- Upper arm of a robot, shoulder to elbow, hanging on one side of both drives. "Out" is measured from the robot's middle plane.
- Shoulder drive: face 125 out, pilot 90, twelve M12 on a 140 circle, 6 mm dowel 70 from the axis toward the elbow.
- Elbow drive: parallel axis 780 away, face 92 out, pilot 60, twelve M10 on a 94 circle, dowel 47 beyond the axis.
- Peak torque 2,700 N m at the shoulder, 1,100 at the elbow.
- End stops: 25 kN at radius 171 round the shoulder, 96 to 112 out; 19 kN at radius 160 round the elbow, 87 to 103 out.
- Five cables of 8 to 12 mm enter on the shoulder axis from outside and leave through the elbow drive's 36 mm bore.
- 5 mm zeroing holes at both joints.
- Washdown; every kilogram loads the shoulder.
- 100 a year.

Light, stiff in torsion and hollow for cables: that is a closed box, cast in sand round a core. I use A356 in T6.

The wall is an even 8 mm. Near the shoulder the box is roughly 194 by 88 mm with sloped sides, and its section modulus is about 150,000 mm³. The peak torque stresses it to 18 MPa, and the stop's 25 × 0.171 = 4.3 kN m to 29. It tapers toward the elbow, where the moment is smaller.

Each hub has a floor, 21 mm thick at the shoulder and 19 at the elbow, spot-faced to 18 and 16 under the screws, which are driven from the open outer side. Twelve M12 at about 50 kN hold 12 × 50 × 0.15 × 0.07 = 6.3 kN m by friction, more than the stop load.

The stop lugs are cast on and milled level with the elbow face. The cables leave through a 48 mm hole. The hub rims have threads for covers and 2 mm grooves for foam gaskets.

The model, in build123d:

```python
"""Link arm. The shoulder axis, A2, is at x = 0 and the elbow axis, A3, at x = 780; y is out from the robot's middle plane."""

import functools
import math
from build123d import *

LINK_L = 780
A4_UP = 20
A3 = (0, -A4_UP)  # the elbow axis in the coordinates of the arm housing, the next part, as is ARM_DISC_HOLE
STOCK, DRAFT, LEAD = 3, 0.03, 0.8  # machining stock and slope of the castings; lead-in of seats
CLEAR = {3: 3.4, 4: 4.5, 5: 5.5, 6: 6.6, 8: 9, 10: 11, 12: 13.5, 16: 17.5}
TIGHT = 0.016
DOWEL = (6, 16)
DOWEL_IN = 9
WASHERS = {5: (5.3, 10, 1), 10: (10.5, 20, 2), 12: (13, 24, 2.5)}  # ISO 7089, hardened, under the heads that bear on castings
GAUGE_D, GAUGE_DEPTH = 5, 7  # each axis is zeroed by a gauge with a pin in a reamed hole of each of its two links
FOAM_GROOVE = 2
FOAM_ROOM = 0.3
MIDDLE = [(0, 0)]


def polar(r, angle, at=(0, 0)):
    return at[0] + r * math.cos(math.radians(angle)), at[1] + r * math.sin(math.radians(angle))


def circle_of(count, r, start=0, at=(0, 0)):
    return [polar(r, start + 360 * k / count, at) for k in range(count)]


def both(spots):
    return [(u, way * v) for u, v in spots for way in (1, -1)]


A2_FACE = 125
A2_PILOT = 90
A2_OUT_SCREWS = circle_of(12, 70, 15)
LINK_ROWS = [(20, 132, 222, 108), (180, 132, 220, 97), (300, 119, 204, 88), (450, 104, 185, 79), (600, 96, 171, 74), (765, 96, 163, 80)]
LINK_WALL, ROOT_R, ROOT_POCKET, ROOT_FLOOR, ROOT_BACK = 8, 114, 92, 143, 228
TOP_R, TOP_POCKET, TOP_FLOOR, TOP_BACK = 88, 68, 108, 168
ROOT_COVER_SCREWS = circle_of(6, 106, 30)
TOP_COVER_SCREWS = circle_of(6, 80, 30)
HUB_GASKET = (-16, -13)  # how far from a hub's rim its foam gasket begins and ends, inside the screws
ROOT_DOWEL, TOP_DOWEL, HUB_GAUGE, LINK_WAY, LINK_WAY_SPOT = (70, 0), (47, 0), (-53, 135), 48, 56
GAUGE_BOSS_D, GAUGE_BOSS_Z, COVER_BOSS_D, COVER_BOSS_H = 14, -106, 13, 17  # the flat boss of the zeroing hole, and the bosses of the covers' screws
LUG_SCREW, LUG_SCREW_SEAT = (624, -14), 98.5  # closes the thread for a stop that narrows the range of A3
ARM_DISC_HOLE = (-60, -123)
A3_FACE = 92
A3_PILOT = 60
A3_OUT_SCREWS = circle_of(12, 47, 15)
LUG_CAST = A3_FACE - 2 * STOCK


def plane(axis, level=0):
    return {"x": Plane.YZ.offset(level), "y": Plane.XZ.offset(-level), "z": Plane.XY.offset(level)}[axis]


def on(way, level=0, spot=(0, 0)):
    """The place of a piece whose own z points that way ("+x" ... "-z")."""
    flat = plane(way[1], level)
    normal = Vector(*(float(way[0] + "1") * (way[1] == a) for a in "xyz"))
    return Location(Plane(flat.from_local_coords(spot), x_dir=flat.x_dir, z_dir=normal))


def bosses(axis, spots, d, a, b, mode=Mode.ADD):
    with Locations(plane(axis, (a + b) / 2)), Locations(*spots):
        Cylinder(d / 2, abs(b - a), mode=mode)


def holes(axis, spots, d, a, b):
    bosses(axis, spots, d, a, b, Mode.SUBTRACT)


def outline(corners, r=0, lift=lambda u, v: (u, v, 0)):
    """A face from corners (u, v) or (u, v, radius)."""
    corners = [c for c, before in zip(corners, [corners[-1], *corners]) if c[:2] != before[:2]]
    points, legs = [Vector(lift(*c[:2])) for c in corners], []
    for k, (p, c) in enumerate(zip(points, corners)):
        radius = c[2] if len(c) > 2 else r
        a, b = (points[k - 1] - p).normalized(), (points[(k + 1) % len(points)] - p).normalized()
        half = math.radians(a.get_angle(b)) / 2
        legs.append((p + a * radius / math.tan(half), p + (a + b).normalized() * radius * (1 / math.sin(half) - 1), p + b * radius / math.tan(half)) if radius else (p,))
    edges = []
    for leg, following in zip(legs, legs[1:] + legs[:1]):
        if len(leg) > 1:
            edges.append(Edge.make_three_point_arc(*leg))
        edges.append(Edge.make_line(leg[-1], following[0]))
    return Face(Wire(edges))


def rectangle(u0, u1, v0, v1, r=0, grow=0):
    return outline([(u0 - grow, v0 - grow), (u1 + grow, v0 - grow), (u1 + grow, v1 + grow), (u0 - grow, v1 + grow)], r and r + grow)


def prism(axis, face, a, b, mode=Mode.ADD):
    extrude(plane(axis, a) * face, amount=abs(b - a), dir=[(b - a) * (axis == c) for c in "xyz"], mode=mode)


def layers(axis, sections, mode=Mode.ADD):
    loft([plane(axis, level) * face for level, face in sections], ruled=True, mode=mode)


def turned(profile, axis="z", at=(0, 0), mode=Mode.ADD):
    """Revolves corners (radius, level) or (radius, level, rounding)."""
    place = on("+" + axis, 0, at)
    revolve(place * outline(profile, lift=lambda r, h: (r, 0, h)), Axis(place.position, Plane(place).z_dir), mode=mode)


def stud(axis, at, d, root, tip, mode=Mode.ADD):
    """A round cast boss of that diameter at its tip."""
    turned([(0, root), (d / 2 + DRAFT * abs(tip - root), root), (d / 2, tip), (0, tip)], axis, at, mode)


def seat(axis, at, d, mouth, floor):
    """A bore with a lead-in."""
    lead = math.copysign(LEAD, floor - mouth)
    turned([(0, mouth), (d / 2 + LEAD, mouth), (d / 2, mouth + lead), (d / 2, floor), (0, floor)], axis, at, Mode.SUBTRACT)


def tight_holes(axis, spots, face, way):
    """The holes that dowels are pressed into, from a face and that way along the axis."""
    holes(axis, spots, DOWEL[0] - TIGHT, face, face + way * (DOWEL_IN + 1))


def gauge_hole(axis, spot, skin):
    holes(axis, [spot], GAUGE_D, skin - math.copysign(GAUGE_DEPTH, skin), skin + math.copysign(3, skin))


def band(face, span, room=0):
    """The strip that runs round a face of some growth: a foam gasket or, with room at its sides, its groove."""
    return Face(face(span[1] + room).outer_wire(), [face(span[0] - room).outer_wire()])


def link_section(x, ridge, back, half, wall=0):
    ridge, back, half = ridge + wall, back - wall, half - wall
    upper = [(ridge + 19 - 0.2 * wall, half), (back - 22 + 0.4 * wall, half - 1), (back - 3, 0.6 * half + 0.4 * wall)]
    return outline([(ridge, 0), *upper, (back, 0), *((y, -z) for y, z in upper[::-1])], max(10 - wall, 3), lambda y, z: (x, y, z))


def link_hub(x, r, face, back):
    with BuildPart() as hub:
        turned([(0, face - 2 * STOCK), (r, face - 2 * STOCK), (r, back + STOCK - 2), (r - 2, back + STOCK), (0, back + STOCK)], "y", (x, 0))
        prism("x", outline([(face - STOCK, -r - 1), (face - STOCK - 0.02 * r, 0), (face - STOCK, r + 1), (0, r + 1), (0, -r - 1)]), x - 2 * r, x + 2 * r, Mode.SUBTRACT)  # draft
    return hub.part


ELBOW_GAUGE = (LINK_L - round(math.dist(ARM_DISC_HOLE, A3), 1), 0)  # in line with the hole in the arm housing when A3 stands at 120 degrees


@functools.cache
def link_outside():
    with BuildPart() as body:
        loft([link_section(*row) for row in LINK_ROWS])
        add([link_hub(0, ROOT_R, A2_FACE, ROOT_BACK), link_hub(LINK_L, TOP_R, A3_FACE, TOP_BACK)])
        lug = lambda corners, inset: outline([(x + inset * way, y + inset * (y < 140)) for x, y, way in corners], 4)
        shoulder = [(150, 160, 1), (157, LUG_CAST, 1), (185, LUG_CAST, -1), (204, 160, -1)]  # stop lugs
        layers("z", [(-14, lug(shoulder, 1)), (0, lug(shoulder, 0)), (22, lug(shoulder, 1))])
        layers("z", [(20, outline([(154, 160), (159, 112), (188, 112), (200, 160)], 4)), (60, outline([(160, 160), (172, 138), (186, 138), (198, 160)], 4))])
        elbow = [(592, 142, 1), (612, LUG_CAST, 1), (640, LUG_CAST, -1), (650, 142, -1)]
        layers("z", [(-42, lug(elbow, 4)), (0, lug(elbow, 0)), (46, lug(elbow, 4))])
        gauge = [(ELBOW_GAUGE[0] - 18, 112, 1), (ELBOW_GAUGE[0] - 16, LUG_CAST, 1), (ELBOW_GAUGE[0] + 9, LUG_CAST, -1), (ELBOW_GAUGE[0] + 12, 112, -1)]
        layers("z", [(-8, lug(gauge, 1)), (0, lug(gauge, 0)), (8, lug(gauge, 1))])
        stud("z", HUB_GAUGE, GAUGE_BOSS_D, -ROOT_POCKET, GAUGE_BOSS_Z)
    return body.part


@functools.cache
def link_room():
    with BuildPart() as room:
        loft([link_section(*row, LINK_WALL) for row in LINK_ROWS])
        holes("y", MIDDLE, 2 * ROOT_R - 6, 100, ROOT_FLOOR + STOCK)
        holes("y", [(LINK_L, 0)], 2 * TOP_R - 6, 80, TOP_FLOOR + STOCK)
        stud("y", LUG_SCREW, 22, 90, 117, Mode.SUBTRACT)
        for *_, back, screws in LINK_COVERS:
            bosses("y", screws, COVER_BOSS_D, back - COVER_BOSS_H, back, Mode.SUBTRACT)
        stud("y", (0, 0), 2 * ROOT_POCKET, ROOT_BACK + 40, ROOT_FLOOR + STOCK)
        stud("y", (LINK_L, 0), 2 * TOP_POCKET, TOP_BACK + 40, TOP_FLOOR + STOCK)
    return room.part


ELBOW_SCREWS = [(LINK_L + u, v) for u, v in A3_OUT_SCREWS]
CLAMPING_HOLES = [both([(0, 35)]), both([(LINK_L, 60)])]  # hold the casting on the machine
LINK_DOWELS = [(ROOT_DOWEL, A2_FACE), ((LINK_L + TOP_DOWEL[0], TOP_DOWEL[1]), A3_FACE)]
LINK_COVERS = [((0, 0), ROOT_R, ROOT_BACK, ROOT_COVER_SCREWS), ((LINK_L, 0), TOP_R, TOP_BACK, [(LINK_L + u, v) for u, v in TOP_COVER_SCREWS])]


def hub_rim(r, grow):
    return Face(Wire.make_circle(r + grow))


def hub_groove(at, r):
    return Pos(*at) * band(functools.partial(hub_rim, r), HUB_GASKET, FOAM_ROOM)


with BuildPart() as link:
    add(link_outside())
    add(link_room(), mode=Mode.SUBTRACT)
    prism("y", rectangle(0, LINK_L, -80, 80), LUG_CAST - 1, A3_FACE, Mode.SUBTRACT)  # the lugs' tips, level with the elbow face
    hubs = ((0, 0), ROOT_R, A2_FACE, ROOT_FLOOR, A2_PILOT, A2_OUT_SCREWS, 12), ((LINK_L, 0), TOP_R, A3_FACE, TOP_FLOOR, A3_PILOT, ELBOW_SCREWS, 10)
    for (at, r, face, floor, pilot, screws, screw), clamping in zip(hubs, CLAMPING_HOLES):
        holes("y", [at], 2 * r + 4, face - 10, face)
        seat("y", at, pilot, face, face + 6)
        for spot in clamping:
            holes("y", [spot], CLEAR[6], face, floor + 10)
            turned([(0, face), (7, face), (7, face + 11), (0, face + 15.2)], "y", spot, Mode.SUBTRACT)
        holes("y", screws, CLEAR[screw], face, floor)
        holes("y", screws, WASHERS[screw][1] + 2, floor, floor + 10)
    holes("y", [(LINK_L, 0)], LINK_WAY_SPOT, TOP_FLOOR, TOP_FLOOR + 10)
    seat("y", (LINK_L, 0), LINK_WAY, TOP_FLOOR, A3_FACE)
    for at, r, back, screws in LINK_COVERS:
        holes("y", [at], 2 * r + 4, back, back + 10)
        holes("y", screws, 5, back - 13, back)
        prism("y", hub_groove(at, r), back - FOAM_GROOVE, back, Mode.SUBTRACT)
    for spot, face in LINK_DOWELS:
        tight_holes("y", [spot], face, 1)
    holes("y", [ELBOW_GAUGE], GAUGE_D, A3_FACE, A3_FACE + GAUGE_DEPTH)
    gauge_hole("z", HUB_GAUGE, GAUGE_BOSS_Z)
    holes("y", [LUG_SCREW], 12, A3_FACE, LUG_SCREW_SEAT)
    holes("y", [LUG_SCREW], 6, LUG_SCREW_SEAT, LUG_SCREW_SEAT + 14)

result = link.part
```
